- Pivot of a folding drone wing: fixed to the body's hinge eye, with the wing turning 105° on it.
- Datum: the eye's lower face; the pin enters from below.
- Below the datum: a PTFE-lined bush, 10 mm bore, 12 mm long, in the wing's fitting. The fitting and bush flange together are 15 mm thick, followed by a thrust washer 10 x 16 x 1 mm.
- Above the datum: the eye, 7 mm thick with an 8 mm bore, then an M6 washer 1.6 mm thick and an ISO 7040 M6 locknut.
- The recess for the pin's lower end is 16.5 mm across.
- The wing must turn freely however tight the nut is.
- Bending: 7.8 N m at the datum, at 2 g and full throttle.
- Outdoors, dry, no seals. Ten a year.

Free turning under a tight nut calls for a shoulder. The 9.97 mm journal is 16.2 mm long against a 16 mm stack, so the nut pulls the shoulder onto the eye and leaves the wing 0.2 mm of end play.

Above the shoulder a 7.98 mm neck fills the eye's bore. Its section modulus is 50 mm³, so 7.8 N m gives 156 MPa, which 42CrMo4 carries easily. The M6 thread runs to 32.8 mm from the head, right through the locknut.

The 14 mm head is only 1.5 mm thick and bears on the thrust washer. A 6 mm hole, 13 mm deep, removes about 3 g from the head end and stops short of the shoulder, where the bending peaks. With no room for a spanner on the head, a 1.2 mm slot in the threaded tip holds the pin while the nut is turned. All diameters are turned on one axis.

The model, in CadQuery:

```python
"""Hinge pin. The head's upper face is on z = 0; the brief's datum, the eye's lower face, is on z = 16.2. The nut draws the journal's shoulder against the eye, while a slot in the tip holds the pin"""

import cadquery as cq

BUSH = (10, 12, 12)
THRUST_WASHER = (16, 1)
THRUST_FACE = 15
END_PLAY = 0.2
HINGE_STACK = THRUST_FACE + THRUST_WASHER[1] + END_PLAY
PIN_HEAD, PIN_NECK, PIN_SHANK, PIN_THREAD, PIN_SLOT, PIN_HOLLOW = (14, 1.5), 8, 23, 9.8, (1.2, 1), (6, 13)

PIN_D, NECK_D, PIN_CHAMFER = BUSH[0] - 0.03, PIN_NECK - 0.02, 1

(head, high), top = PIN_HEAD, PIN_SHANK + PIN_THREAD
hollow_d, hollow_end = PIN_HOLLOW[0], PIN_HOLLOW[1] - high

result = (
    cq.Workplane("XZ")
    .polyline([
        (hollow_d / 2, -high),
        (head / 2 - PIN_CHAMFER, -high),
        (head / 2, PIN_CHAMFER - high),
        (head / 2, 0),
        (PIN_D / 2, 0),
        (PIN_D / 2, HINGE_STACK),
        (NECK_D / 2, HINGE_STACK),
        (NECK_D / 2, PIN_SHANK - 1),
        (3, PIN_SHANK),
        (3, top - 0.7),
        (2.3, top),
        (0, top),
        (0, hollow_end + 0.3 * hollow_d),
        (hollow_d / 2, hollow_end),
    ])
    .close()
    .revolve(360, (0, 0), (0, 1))
    .cut(
        cq.Workplane("XY", origin=(0, 0, top - PIN_SLOT[1]))
        .rect(2 * head, PIN_SLOT[0])
        .extrude(PIN_SLOT[1])
    )
)
```
